A robot's forearm is a box: two side plates, four cross braces and a cover over its back. This is the right plate. Positions are along/back in mm, from the elbow axis toward the wrist axis.

- Elbow at 0/0: a flanged ball bearing 6 × 13 × 5, its flange 1.1 thick, pressed in from outside.
- Wrist at 200/0: a fixed 6 mm axle.
- Braces, each with two M3 threads 10 apart along the arm, centred at 47/0, 137/0, 47/52 and 157/52.
- Cover: M2.5 screws from outside at 62/52 and 142/52, which thread into this plate.
- Cable ties: a hole each at 26/42, 99/42 and 172/42.
- The upper arm's plate passes 1.5 outside this one, up to 30 from the elbow axis toward the wrist.

At the wrist hang 1.2 kg; the drive can put 8.3 N m into the forearm. Every gram here loads the shoulder motor. 400 a year.

Bending hardly matters. Even if this plate took the whole 8.3 N m alone, a section 60 mm deep and 3 mm thick, with a 23 mm window and two screw holes in it, sees about 7 MPa. The depth comes from the two rows of braces, and the thickness from the holes: 3 mm grips most of the bearing's barrel and gives the M2.5 screws six threads.

That leaves metal to remove. Two windows, 63 × 23 mm with round ends, take out the middle between the brace rows and leave strips of 18 to 19 mm.

The bearing's seat is reamed 0.01 mm under 13 and has its lead-in outside, where the bearing enters. Its flange then uses 1.1 of the 1.5 mm beside the upper arm. No screw head meets that plate, because the first brace screw is 42 mm from the elbow.

A 30 mm radius rounds the elbow end and 15 mm the wrist. Three 2.5 mm holes along the plate take narrow cable ties. It is 6061 cut by laser; the elbow's seat and the wrist hole are reamed in one set-up, and it is anodised with both plugged. A coat of 10 µm, half of it growth, would take 0.01 mm off each bore: that doubles the bearing's press and leaves the axle no play.

The part in build123d (millimetres):

```python
"""Right forearm plate."""

from math import acos, atan2, cos, degrees, hypot, radians, sin, tan
from build123d import *

def polar(radius, angle, centre=(0, 0)):
    return (centre[0] + radius * cos(radians(angle)), centre[1] + radius * sin(radians(angle)))


def corners(x, y):
    return [(-x, -y), (x, -y), (x, y), (-x, y)]


CLEAR = {2: 2.4, 2.5: 2.9, 3: 3.4, 4: 4.5, 5: 5.5, 6: 6.6}  # clearance holes, ISO 273
LEAD = 0.3  # lead-in of seats, spigots and shaft ends
PRESS = 0.01  # undersize of the reamers for pressed dowels, and for the seats of bearings that are captive
LINK = 200  # elbow to wrist
LEVER = 40  # length of the tail, which only the left plate has
TAIL_ANGLE = 157  # from the forearm's line
PLATE_T = 3
FORE_BELLY = -3.5
FORE_BACK = 57
BOSS_R = 15
DISC_R = 30
FORE_DISC = 15
TAIL_R = 8
WINDOW_W = 23
FORE_WINDOWS, FORE_WINDOW_L = ((60.5, 26.5), (139.5, 26.5)), 63
TIE_D = 2.5
FORE_TIES = [(26 + 73 * k, 42) for k in range(3)]
BRACE_PITCH = 10
FORE_BRACES = ((47, 0), (137, 0), (47, 52), (157, 52))
HOOD_SCREWS = 80
PIN_D = 6
SEAT_D = 13
PIVOT_SEAT = SEAT_D - PRESS
Z = Vector(0, 0, 1)


def outline(points, plane=Plane.XY):
    """A polygon through (x, y) or (x, y, corner radius)."""
    ends, count = [], len(points)
    for k, point in enumerate(points):
        here, before, after = (Vector(*points[i % count][:2]) for i in (k, k - 1, k + 1))
        back, on, radius = (before - here).normalized(), (after - here).normalized(), point[2] if len(point) > 2 else 0
        half = acos(max(-1, min(1, back.dot(on)))) / 2
        reach = radius / tan(half)
        middle = here + (back + on).normalized() * (radius / sin(half) - radius) if radius else None
        ends.append((here + back * reach, middle, here + on * reach))
    with BuildSketch(plane) as sketch:
        with BuildLine():
            for k, (start, middle, end) in enumerate(ends):
                if middle is not None:
                    ThreePointArc(start, middle, end)
                if (ends[(k + 1) % count][0] - end).length > 1e-6:
                    Line(end, ends[(k + 1) % count][0])
        make_face()
    return sketch.sketch


def lever(start, start_radius, end, end_radius):
    """Two round bosses and the taper between them."""
    way = degrees(atan2(end[1] - start[1], end[0] - start[0]))
    flank = degrees(acos((start_radius - end_radius) / hypot(end[0] - start[0], end[1] - start[1])))
    with BuildSketch() as sketch:
        with BuildLine():
            a, b, c = (polar(start_radius, way + turn, start) for turn in (flank, 180, -flank))
            d, e, f = (polar(end_radius, way + turn, end) for turn in (-flank, 0, flank))
            ThreePointArc(a, b, c)
            Line(c, d)
            ThreePointArc(d, e, f)
            Line(f, a)
        make_face()
    return sketch.sketch


def round_off(sketch, points, radius):
    """Fillets the corners of the sketch that lie nearest to the points."""
    fillet([sketch.vertices().sort_by_distance((*p, 0))[0] for p in points], radius)


def holes(points, into, diameter, depth, lead=0, far_lead=0, counterbore=None):
    """Holes that start at the points and run along into."""
    r = diameter / 2
    mouth = [(counterbore[0] / 2, 0), (counterbore[0] / 2, counterbore[1]), (r, counterbore[1])] if counterbore else [(r + lead, 0), (r, lead)] if lead else [(r, 0)]
    end = [(r, depth - far_lead), (r + far_lead, depth)] if far_lead else [(r, depth)]
    cutter = Solid.revolve(outline([(0, 0), *mouth, *end, (0, depth)], Plane.XZ).face(), 360, Axis.Z)
    with Locations(*[Plane(p, z_dir=into) for p in points]):
        add(cutter, mode=Mode.SUBTRACT)


def level(points, z=0):
    return [(x, y, z) for x, y in points]


def brace_screws(braces):
    return [(u + side * BRACE_PITCH / 2, w) for u, w in braces for side in (-1, 1)]


def hood_middle(braces):
    return (braces[2][0] + braces[3][0]) / 2


def hood_screws(braces):
    return [(hood_middle(braces) + side * HOOD_SCREWS / 2, braces[2][1]) for side in (-1, 1)]


def pierce_arm_plate(windows, length, braces, ties):
    slot = outline([(x, y, WINDOW_W / 2) for x, y in corners(length / 2, WINDOW_W / 2)])
    for place in windows:
        extrude(Pos(*place) * slot, PLATE_T, dir=Z, mode=Mode.SUBTRACT)
    holes(level(brace_screws(braces)), Z, CLEAR[3], PLATE_T)
    holes(level(hood_screws(braces)), Z, 2.5, PLATE_T)
    holes(level(ties), Z, TIE_D, PLATE_T)


def fore_plate(tail):
    nose, crown = polar(BOSS_R, 29, (LINK, 0)), FORE_DISC + DISC_R
    with BuildPart() as plate:
        with BuildSketch() as sketch:
            add(outline([(2, FORE_BELLY), (LINK, FORE_BELLY), nose, (nose[0] - (FORE_BACK - nose[1]) * tan(radians(29)), FORE_BACK, 10), (2, FORE_BACK, 4)]))
            with Locations((LINK, 0)):
                Circle(BOSS_R)
            with Locations((0, FORE_DISC)):
                Circle(DISC_R)
            if tail:
                add(lever((0, FORE_DISC), DISC_R, polar(LEVER, TAIL_ANGLE), TAIL_R))
            round_off(sketch, [(LINK - BOSS_R, FORE_BELLY), (24, FORE_BELLY)], 8)
            round_off(sketch, [(2, crown)], 1.5)
        extrude(amount=PLATE_T)
        pierce_arm_plate(FORE_WINDOWS, FORE_WINDOW_L, FORE_BRACES, FORE_TIES)
    return plate.part


with BuildPart() as plate:
    add(fore_plate(False))
    holes([(0, 0, PLATE_T)], -Z, PIVOT_SEAT, PLATE_T, LEAD)
    holes([(LINK, 0, 0)], Z, PIN_D, PLATE_T, LEAD)

result = plate.part
```
